We need the insulating former on which a transformer's 4,160 V primary is wound and which then carries the coil on its earthed core limb. From the limb's axis and the coil's middle: the limb is 264 mm deep and 138 mm high, or 281 x 141 mm over its tape; the first layer's bore is a rounded rectangle of 382 x 230 mm with 83 mm corners, over an 11 mm air duct kept open by sticks; the turns end 288 mm to either side, and clamps press the winding's end rings at 323 mm but must not press the former. Wedges 25 mm wide, at mid-height in front and behind and 72 mm either side of the middle above and below, hold about 95 kg of aluminium on the limb, in a 220 °C insulation system with 30 kV impulse, for 450 coils a year.

This former is both a mandrel for the primary and a solid barrier between line voltage and the core. It is glass fibre wound on a mandrel, which gives a closed tube: a rolled sheet would have a seam on the path from winding to limb.

The section is a rounded rectangle about the same corner centres as the first layer, so the duct is 11 mm all round. That sets the outside at 360 x 208 mm with 72 mm corners. The wall is 4 mm, which leaves a bore of 352 x 200 mm. Between bore and taped limb there is then 35.5 mm for the wedges in front and behind, and 29.5 mm above and below.

The closest point is the limb's corner, 44 mm from the corner centre, so steel and winding are 83 - 44 = 39 mm apart with the wall between them.

The tube is 640 mm long. Each end runs 32 mm past the turns, which lengthens the path along its surface, and stops 3 mm short of the clamps, so they press only the winding.

CAD program (CadQuery, mm):

```python
"""Inner tube."""

import cadquery as cq

COIL_X = 323
CENTRE_Y, CENTRE_Z = 108, 32
BORE_R = 68
WALL = 4
FORMER_X = COIL_X - 3  # the tube stops short of the clamps, so that they press only the winding


def oval(r):
    """The outline of the coil's layer with corner radius r."""
    return cq.Sketch().rect(2 * (CENTRE_Y + r), 2 * (CENTRE_Z + r)).vertices().fillet(r).reset()


r = BORE_R
build = WALL
half_length = FORMER_X

bore = cq.Workplane("YZ").placeSketch(oval(r)).extrude(half_length, both=True)
result = (
    cq.Workplane("YZ")
    .placeSketch(oval(r + build))
    .extrude(half_length, both=True)
    .cut(bore)
)
```
